Design a cover for the heel of a robot's foot. Take the floor under the ankle as zero, with distances backward.

- Foot plate: rim 9 mm high, middle 11 mm, 78 mm long behind the ankle, half width 46 mm at 52 back. Two 2.9 mm screws come up through it at 62 back, 16 mm each side, and stand 10 mm above it.
- Two push rods reach down to a pin 32 mm back and 60 mm high, and meet it 18 mm each side of the middle. They need an open way up.
- The shank moves close above. It pitches 39 degrees each way about an axis 60 mm high and rolls 15 degrees each way about one 45 mm high. With the foot level, its underside is 47 mm high at 9 back, 73 at 19 and 81 at 31, where its sides end; it is 74 mm wide. From 12 back it is open between its sides, 62 mm wide and up to 123 mm high.
- The instep cover ends at about 1.5 mm back.

It carries no weight. 800 a year.

The shank decides this shape. When the foot rolls, one side of the heel rises toward it, so the cap can't be a closed box. I make it a wrap-round shell with its top open over the rods. Its side wings slope, from 33 mm high at 3 mm back through 53 mm at 18 to 62 mm at 50, which keeps them low where the shank comes down. Only the rear, behind 55 mm, rises to full height.

The shell is PC-ABS, moulded 2.5 mm thick, with 6 mm blends between its facets. Two bosses rest on the plate's raised middle and take the screws from below in 2.35 mm holes. The rim hangs 0.6 mm clear of the plate's edge, so steps don't load it. At the bottom its front edges leave about 0.4 mm to the instep cover, and the gap opens upward.

The part in build123d (millimetres):

```python
"""Heel cap."""

import math
from functools import cache
from build123d import *

COVER_WALL = 2.5
FAR = 450  # reaches through any piece
Z = Vector(0, 0, 1)
SIDE = Plane.YZ
SOLE_T = 5
FOOT_PLATE_T = 6
WELT = SOLE_T + 4.6
HEEL_FACETS = ((41, -20, 5), (46, 52, 5), (31, 78, 5), (40.5, -18, 30), (45, 50, 36), (29, 75, 36), (43, 22, 68), (42, 46, 68), (26, 66, 68))
HEEL_OPENING = ((-40, 0), (1.4, 0), (3.2, 33), (18, 53), (50, 62), (55, 62), (56, 90), (-40, 90))  # its wings slope under the shank at full roll
SHOE_SCREWS = {"toe": ((-20, -130), (20, -130)), "instep": ((-24, -66), (24, -66)), "heel": ((-16, 62), (16, 62))}


def rounds(plane, start, end, d, spots=((0, 0),), draft=0):
    """Round bosses or pins on the plane; with draft they widen from start to end."""
    way, length = plane.z_dir * math.copysign(1, end - start), abs(end - start)
    planes = [Plane(plane.from_local_coords((u, v, start)), plane.x_dir + plane.y_dir * 0.3, way) for u, v in spots]
    wide = d / 2 + length * math.tan(math.radians(draft))
    return [Solid.make_cone(d / 2, wide, length, p) if draft else Solid.make_cylinder(d / 2, length, p) for p in planes]


def grown(corners, by):
    """A polygon with its sides moved outward, anticlockwise."""
    points = [Vector(*c) for c in corners]
    if sum(a.cross(b).Z for a, b in zip(points, points[1:] + points[:1])) < 0:
        points.reverse()
    normals = [(b - a).normalized().cross(Z) for a, b in zip(points, points[1:] + points[:1])]
    return [p + (m + n) * (by / (1 + m.dot(n))) for p, m, n in zip(points, normals[-1:] + normals, normals)]


def profile(corners, radius=0, grow=0):
    with BuildSketch() as sketch:
        Polygon(*grown(corners, grow), align=None)
        if radius:
            fillet(sketch.vertices(), radius)
    return sketch.face()


def prism(plane, start, end, corners, radius=0, grow=0, flare=0):
    """A polygon with round corners, extruded between two levels of the plane; flare widens it toward the end."""
    first = plane.offset(start) * profile(corners, radius, grow)
    if flare:
        return Solid.make_loft([first.outer_wire(), (plane.offset(end) * profile(corners, radius, grow + flare)).outer_wire()], ruled=True)
    return Solid.extrude(first, plane.z_dir * (end - start))


def oblong(width, height, at=(0, 0)):
    return tuple((at[0] + u * width / 2, at[1] + v * height / 2) for u, v in ((-1, -1), (1, -1), (1, 1), (-1, 1)))


def slab(plane, start, end):
    return prism(plane, start, end, oblong(2 * FAR, 2 * FAR))


@cache
def faceted(facets, blend, inset=0, parting=(1, 0)):
    """A body of flat facets through corner points, mirrored in x, with blended edges. It is widest at the parting: (axis number, level)."""
    points = [list(p) for p in sorted({(s * x, y, z) for x, y, z in facets for s in (1, -1)})]
    axis, level = parting
    if min(p[axis] for p in points) == level:
        points += [[2 * level - v if i == axis else v for i, v in enumerate(p)] for p in points if p[axis] > level]
    for i in range(3):
        low, high = min(p[i] for p in points), max(p[i] for p in points)
        mid = level if i == axis else (low + high) / 2
        for p in points:
            p[i] -= blend * (p[i] - mid) / (high - mid if p[i] > mid else mid - low)
    with BuildPart() as core:
        ConvexPolyhedron(points, align=Align.NONE)
    return core.solid().offset_3d([], blend - inset, kind=Kind.ARC)


FOOT_TOP = SOLE_T + FOOT_PLATE_T
ON_SOLE = (2, SOLE_T)
bodies = [HEEL_FACETS]
blend = 6
opening = [prism(SIDE, -60, 60, HEEL_OPENING)]
spots = SHOE_SCREWS["heel"]

with BuildPart() as room:
    add([faceted(facets, blend, COVER_WALL, ON_SOLE) for facets in bodies])
    add(rounds(Plane.XY, FOOT_TOP, 90, 5.8, spots, 0.5), mode=Mode.SUBTRACT)  # bosses for screws from below
with BuildPart() as cover:
    add([faceted(facets, blend, 0, ON_SOLE) for facets in bodies])
    add(room.part, mode=Mode.SUBTRACT)
    add([slab(Plane.XY, WELT, -FAR), *opening], mode=Mode.SUBTRACT)
    add(rounds(Plane.XY, FOOT_TOP, FOOT_TOP + 13, 2.35, spots, -0.5), mode=Mode.SUBTRACT)

result = cover.part
```
